- Covers the outlet of a drone engine's cooling air, one on each side of the nose.
- Lies in a recess of 190.8 x 122.8 mm, flat; the opening behind it is 166 x 98 mm.
- Four 2.9 mm tapping screws, at 89 and 55 mm from the middle.
- Must pass 0.085 kg/s of air at about 115 °C.
- A 6 mm ball must not get through.
- Outdoors: rain, dust, vibration.
- 24 a year.

Woven mesh would need a frame and would fray under vibration. I cut grille and border from one sheet of 1.5 mm 6061-T6 instead, which stands the weather bare.

The slots are 12 x 5 mm, so a 6 mm ball stays out. Twelve columns of fourteen make 168 slots, with 2 mm bars between them both ways, a little wider than the sheet is thick. Together they open 168 x 60 = 10,080 mm2. The hot air has a density near 0.9 kg/m3, so 0.085 kg/s leaves at about 9 m/s, which costs little pressure.

The grid is 166 x 96 mm and matches the opening behind it. What is left is a plain border 12 to 13 mm wide, which rests on the recess and takes the four screws in 3.2 mm holes. The plate measures 190 x 122 mm, with 3 mm corners.

The model, in CadQuery:

```python
"""Vent screen."""

import cadquery as cq

VENT_L = 190
VENT_H = 122
VENT_T = 1.5
VENT_SLOT = (12, 5)
VENT_SCREWS = [(u * (VENT_L / 2 - 6), v * (VENT_H / 2 - 6)) for u in (-1, 1) for v in (-1, 1)]


def make_vent_screen():
    return (
        cq.Workplane("XY")
        .box(VENT_L, VENT_H, VENT_T, centered=(True, True, False))
        .edges("|Z")
        .fillet(3)
        .faces(">Z")
        .workplane()
        .rarray(14, 7, 12, 14)
        .rect(*VENT_SLOT)
        .cutThruAll()
        .faces(">Z")
        .workplane()
        .pushPoints(VENT_SCREWS)
        .hole(2 * 1.6)
    )


result = make_vent_screen()
```
